This part carries a desk robot's 55 g head and nods it by 15° each way. Datum: the nod axis at the robot's middle, x along the axis, z up.

- Drive at +x: servo spline 3.9 mm over its ten teeth and 3.3 mm at their roots, from x 9.0 to 12.3, with an M2 thread in its end. Two of the teeth are joined into a master tooth, which points down when the head is level.
- Other side: a steel pin, 4 x 10, turns in a neck bearing that ends at x -13.7. The pin must sit fast in this part, its outer end at x -18.4.
- The neck between, from x -13.7 to 9.2, reaches 9 mm from the axis.
- Screen frame: bosses at (±17.5, 7.4), ending at y -1.4.
- Front head shell: bosses at (±24.7, 14.6), ending at y -1.4.
- Rear head shell: screw seats at (±12.5, 13.4), y 5.6. All these screws are 2 mm.
- Load: 10 N sideways, 47 mm above the axis.
- 60,000 a year.

All head loads pass through this small arch. The sideways pull makes 470 N mm, which the two bearings, about 22 mm apart, take as 21 N each. With the 10 N of thrust, the bridge over the neck, 2.8 mm thick and 4.6 high, sees about (21 × 11 + 10 × 13) / (2.8 × 4.6² / 6) = 37 MPa. Glass-filled nylon carries this and is stiff enough to keep the bearings in line. Left sharp, the arch's two inner corners could double or triple the stress there and start a crack, so they are rounded by 1 mm; the neck still stays clear.

The bridge starts 11.1 mm above the axis, so it clears the neck as it swings. Hubs of 7 mm surround both bores. One is a toothed socket with a wide master tooth, so the head fits one way only. The other is 3.97 mm wide, a press fit for the pin.

Wings reach out to the front shell's screws, and two bosses stand back to the rear shell's seats. The mould parts in the middle plane; two slides form the bores along the axis.

The model, in CadQuery:

```python
"""Neck yoke."""

import math
import cadquery as cq

DRAFT = 1
LEAD_IN = 0.3
LARGE_PILOT = 1.6
LARGE_CLEAR = 2.3
LARGE_BOSS = 4.0
M2_CLEAR = 2.2
SERVO_H = 15.4
SERVO_BOSS_H = 1.3
SPLINE_D = 3.9
SPLINE_ROOT = 3.3
SPLINE_TEETH = 10
SPLINE_H = 3.3
SERVO_TIP = SERVO_BOSS_H + SPLINE_H
NECK_FACE = SERVO_H / 2
SOCKET_FLOOR, SOCKET_GAP = 1.4, 0.5
IDLER_D = 4
IDLER_PRESS = 0.03
IDLER_END = 18.4
YOKE_T, YOKE_HUB_D, YOKE_IDLER = 2.8, 7, (14, 18.4)
YOKE_START = NECK_FACE + SERVO_BOSS_H + SOCKET_GAP
YOKE_END = NECK_FACE + SERVO_TIP + SOCKET_FLOOR
YOKE_ARCH, YOKE_WING = 11.1, ((20.5, 4.8), (27, 12), (27, 17), (22, 17), (19, 15.7))
YOKE_ROUND = 1  # of the arch's inner corners
YOKE_SCREWS, SKULL_SCREWS, SKULL_Y = [(-17.5, 7.4), (17.5, 7.4)], [(-12.5, 13.4), (12.5, 13.4)], 5.6
EAR_Z = 14.6
HEAD_SCREWS = [(-24.7, EAR_Z), (24.7, EAR_Z)]


def tan(degrees):
    return math.tan(math.radians(degrees))


def pin(start, way, d, length, draft):
    """A round boss or hole, d across at its start, widening by the draft."""
    return cq.Solid.makeCone(d / 2, d / 2 + length * tan(draft), length, cq.Vector(*start), cq.Vector(*way))


def spline_socket(plane, length, play=0.05):
    """The servo's output spline, or with play its socket. Two teeth are joined into a master tooth on the plane's x, so it fits one way only."""
    step = math.pi / SPLINE_TEETH
    corners = []
    for k in range(2 * SPLINE_TEETH):
        tooth = k == 0 or k % 2
        r = (SPLINE_D if tooth else SPLINE_ROOT) / 2 + play / 2
        corners += [(r * math.cos((k + t) * step), r * math.sin((k + t) * step)) for t in (-0.25, 0.25)]
    return cq.Workplane(plane).polyline(corners).close().extrude(length)


def nod_plane(x):
    """Across the nod axis; the spline's master tooth points down when the head is level."""
    return cq.Plane(origin=(x, 0, 0), xDir=(0, 0, -1), normal=(1, 0, 0))


cheek = YOKE_START + 0.8
outline = [
    (cheek, 0), (YOKE_END, 0), (YOKE_END, 3.2), *YOKE_WING,
    *((-x, z) for x, z in YOKE_WING[::-1]), (-YOKE_IDLER[1], 3.2), (-YOKE_IDLER[1], 0),
    (-YOKE_IDLER[0], 0), (-YOKE_IDLER[0], YOKE_ARCH), (cheek, YOKE_ARCH),
]
part = (
    cq.Workplane("XZ", origin=(0, YOKE_T / 2, 0))
    .polyline(outline).close()
    .pushPoints(YOKE_SCREWS + HEAD_SCREWS).circle(LARGE_CLEAR / 2)
    .extrude(YOKE_T)
    .edges("|Y")
    .edges(cq.selectors.BoxSelector((-20, -YOKE_T, YOKE_ARCH - 0.1), (20, YOKE_T, YOKE_ARCH + 0.1)))
    .fillet(YOKE_ROUND)
)

# hubs on the nod axis
part = part.union(
    cq.Workplane("YZ", origin=(YOKE_START, 0, 0)).circle(YOKE_HUB_D / 2).extrude(YOKE_END - YOKE_START)
).union(
    cq.Workplane("YZ", origin=(-YOKE_IDLER[1], 0, 0)).circle(YOKE_HUB_D / 2).extrude(YOKE_IDLER[1] - YOKE_IDLER[0])
)

# skull screw bosses and their pilot holes
for x, z in SKULL_SCREWS:
    part = part.union(cq.Workplane(obj=pin((x, SKULL_Y, z), (0, -1, 0), LARGE_BOSS, SKULL_Y - YOKE_T / 2, DRAFT)))
for x, z in SKULL_SCREWS:
    part = part.cut(cq.Workplane(obj=pin((x, SKULL_Y, z), (0, -1, 0), LARGE_PILOT, SKULL_Y + YOKE_T, -0.55)))

# bores along the nod axis
tip, bore = NECK_FACE + SERVO_TIP, IDLER_D - IDLER_PRESS
result = (
    part
    .cut(cq.Workplane("YZ", origin=(-IDLER_END, 0, 0)).circle(bore / 2).extrude(IDLER_END - YOKE_IDLER[0]))
    .cut(cq.Workplane(obj=pin((-IDLER_END, 0, 0), (1, 0, 0), bore + 2 * LEAD_IN, LEAD_IN + 0.1, -45)))
    .cut(spline_socket(nod_plane(YOKE_START), tip - YOKE_START, 0.04))
    .cut(cq.Workplane(obj=pin((YOKE_START, 0, 0), (1, 0, 0), bore, 0.6, -35)))  # lead-in of the teeth
    .cut(cq.Workplane("YZ", origin=(tip, 0, 0)).circle(M2_CLEAR / 2).extrude(40 - tip))
)
```
